On a rehabilitation robot this piece lifts the shoulder joint above a horizontal link. Datum: centre of its foot, on the link's top face, x toward the shoulder, y up, z across.

- **Link below:** a round boss 68 mm across; M8 screws from below at x, z = ±13, entering 12 mm; 5 mm dowels at x = 0, z = ±14, pressed into the link and standing out 8 mm.
- **Plate above:** lies at y = 112.5, with M6 screws at x = 48 and 91, z = ±13, entering 10 mm, and sliding holes at x = 70, z = ±14 for 5 mm dowels that are pressed 8 mm deep into this piece.

The shoulder axis stands at x = 266. About 20 kg hangs there, and the outstretched arm adds 54 N m. A drive swings through under the upper plate: its body, up to y = 39, comes out to x = 72, and its end cap, up to y = 19, to x = 57. The corner of the yoke that carries it, up to y = 87, comes out to x = 124. Leave at least 25 mm between them and this piece for a finger.

Stiffness matters more than weight. 20 a year, indoors.

A straight post would stand in the drive's way, so the riser is a gooseneck: a 48 x 44 mm foot, a neck leaning toward the shoulder and a head that reaches x = 102. Beside the foot 33 mm stay free, between drive and neck about 30 mm, and between the yoke and the head's lower corner, which is rounded to 10 mm for this, 26 mm.

It is milled from aluminium 6061-T6 and anodised. The profile is cut through the 44 mm width, and a pocket 15 mm deep on each side leaves a 14 mm web. The neck is then an I-section about 45 mm deep.

Moment there is 20 × 9.81 × 0.246 + 54 = 102 N m. On about 13,300 mm³ that is 8 MPa, so the neck is sized for stiffness, not strength.

The M8 threads are 16 mm deep and the M6 threads 13 mm, so the screws, which enter 12 and 10 mm, never bottom. The dowels fix both ends, so the shoulder axis returns to its place after service.

CAD program (CadQuery, mm):

```python
"""Girdle riser. Drawn lying on its side: x toward the shoulder, y up."""

import cadquery as cq

PITCH = {2.5: 0.45, 3: 0.5, 4: 0.7, 5: 0.8, 6: 1, 8: 1.25, 10: 1.5, 12: 1.75}
TIGHT, SLIDING = -0.01, 0.01  # reamed or ground holes of a dowel
GIRDLE_T = 30
RISER_W = 44
RISER_TOP = (28, 102)
RISER_FOOT = [(x, y) for x in (-13, 13) for y in (-13, 13)]
RISER_HEAD = [(x, y) for x in (48, 91) for y in (-13, 13)]
FOOT_DOWELS, HEAD_DOWELS = [(0, -14), (0, 14)], [(70, -14), (70, 14)]
SWING_CRANK = 18
SHOULDER_Z = 27
RECESS = 1.5
STOP_GAP = 7.5
PLATE_Z = RECESS + STOP_GAP
J1_FACE = 88.5
RISER_H = SHOULDER_Z + J1_FACE + PLATE_Z + SWING_CRANK - GIRDLE_T
SIDE = cq.Workplane("XZ")
BACK = cq.Workplane(cq.Plane(origin=(0, RISER_H, 0), xDir=(1, 0, 0), normal=(0, 1, 0)))


def drill(body, plane, at, diameter, depth):
    return body.copyWorkplane(plane).pushPoints(at).hole(diameter, depth)


def tap(body, plane, at, m, depth, blind=False):
    body = drill(body, plane, at, m, depth)
    if blind:
        body = drill(body, plane, at, round(m - PITCH[m] + 0.01, 1), depth + 2 * PITCH[m])
    return body


def ream(body, plane, at, dowel, fit, depth):
    return drill(body, plane, at, dowel + fit, depth)


p = (
    cq.Workplane("XY", origin=(0, 0, -RISER_W / 2))
    .polyline([(-24, 0), (24, 0), (24, 22), (50, 70), (RISER_TOP[1], RISER_H - 16), (RISER_TOP[1], RISER_H), (RISER_TOP[0], RISER_H), (-24, 36)])
    .close()
    .extrude(RISER_W)
    .edges("|Z")
    .filter(lambda e: 1 < e.Center().y < RISER_H - 1)
    .fillet(10)
)
for side in (-1, 1):
    pocket = (
        cq.Workplane("XY", origin=(18, 57, side * RISER_W / 2))
        .slot2D(72, 24, 57)
        .extrude(-side * 15)
    )
    p = p.cut(pocket)
p = tap(p, SIDE, RISER_FOOT, 8, 16, blind=True)
p = tap(p, BACK, RISER_HEAD, 6, 13, blind=True)
p = ream(p, SIDE, FOOT_DOWELS, 5, SLIDING, 10)
p = ream(p, BACK, HEAD_DOWELS, 5, TIGHT, 9)

result = p
```
